In a micro servo's gear train, the first wheel takes the drive from the motor. The motor's pinion has 9 teeth of module 0.2, 20°, shifted out by 0.5, and stands 5.7 mm away; it turns at up to 30,000 rpm and stalls at 1.2 mN m. The wheel has to slow this by 5.33 and pass it to a bronze pinion on its own axis. That pinion offers a seat 0.8 mm long and 2.53 mm across, on which its 8 teeth (module 0.3, 20°, shifted out by 0.55) run on as stubs. Between the deck below and the next wheel above there is 1.25 mm, and the housing leaves a diameter of 10.4 mm. Our finest hob is module 0.3. We build 200,000 servos a year, with one such wheel in each.

Centres of 5.7 mm at module 0.2 hold 57 teeth; less the pinion's 9, the wheel gets 48, which gives the 5.33. It is shifted in by 0.5, as much as the pinion is shifted out, so the centres stay. The tip diameter is 9.8 mm, inside the 10.4 allowed.

Our hob can't cut these teeth, so they are moulded, in acetal. The load permits it: 1.2 mN m at a radius of 0.9 mm is 1.3 N on a face 0.8 mm wide. Acetal also slides well at this speed.

A plain round press fit would relax in plastic. The bore therefore copies the pinion's tooth stubs, and eight keys carry the torque. It is cut off at 2.5 mm, against 2.53 on the stubs, so the wheel also grips. The teeth are thinned by 0.04 mm for backlash.

The model, in CadQuery:

```python
"""Bottom wheel."""

import cadquery as cq
from math import acos, cos, pi, radians, sin, tan

FINE_MODULE, MODULE = 0.2, 0.3  # the finest hob is 0.3, so the motor's pinion is bought and the first wheel moulded
FAST_BACKLASH = 0.04
FIRST_WHEEL = dict(module=FINE_MODULE, teeth=48, pressure_angle=20, shift=-0.5, backlash=FAST_BACKLASH, topping=0)
SECOND_PINION = dict(module=MODULE, teeth=8, pressure_angle=20, shift=0.55, backlash=0, topping=0.05)
BOTTOM = dict(wheel=FIRST_WHEEL, pinion=SECOND_PINION, wheel_w=0.8, seat=2.5)  # the acetal wheel is keyed on the stubs of the pinion's teeth


def tip_d(module, teeth, shift, topping):
    return module * (teeth + 2 + 2 * shift) - 2 * topping


def root_d(module, teeth, shift):
    return module * (teeth - 2.5 + 2 * shift)


def tooth_outline(module, teeth, pressure_angle, shift, backlash, topping):
    """Involute teeth, the first on +X; each flank is an arc through three points of the involute."""
    alpha, pitch_r = radians(pressure_angle), module * teeth / 2
    base_r = pitch_r * cos(alpha)
    root_r, tip_r = root_d(module, teeth, shift) / 2, tip_d(module, teeth, shift, topping) / 2
    thickness = module * (pi / 2 + 2 * shift * tan(alpha)) - backlash
    foot_r = base_r if base_r > root_r + 0.01 else root_r
    mid_r = (foot_r + tip_r) / 2

    def polar(r, angle):
        return r * cos(angle), r * sin(angle)

    def flank(r, tooth, side):
        roll = acos(min(base_r / r, 1))
        angle = 2 * pi * tooth / teeth + side * (thickness / (2 * pitch_r) + tan(alpha) - alpha - tan(roll) + roll)
        return polar(r, angle)

    outline = cq.Workplane("XY").moveTo(*flank(root_r, 0, -1))
    for k in range(teeth):
        if foot_r > root_r:
            outline = outline.lineTo(*flank(foot_r, k, -1))
        outline = (
            outline.threePointArc(flank(mid_r, k, -1), flank(tip_r, k, -1))
            .threePointArc(polar(tip_r, 2 * pi * k / teeth), flank(tip_r, k, 1))
            .threePointArc(flank(mid_r, k, 1), flank(foot_r, k, 1))
        )
        if foot_r > root_r:
            outline = outline.lineTo(*flank(root_r, k, 1))
        outline = outline.threePointArc(
            polar(root_r, 2 * pi * (k + 0.5) / teeth), flank(root_r, (k + 1) % teeth, -1)
        )
    return outline.close()


seat = (
    tooth_outline(**BOTTOM["pinion"])
    .extrude(BOTTOM["wheel_w"])
    .intersect(cq.Workplane("XY").circle(BOTTOM["seat"] / 2).extrude(BOTTOM["wheel_w"]))
)
gear = tooth_outline(**BOTTOM["wheel"]).extrude(BOTTOM["wheel_w"]).cut(seat)

result = gear
```
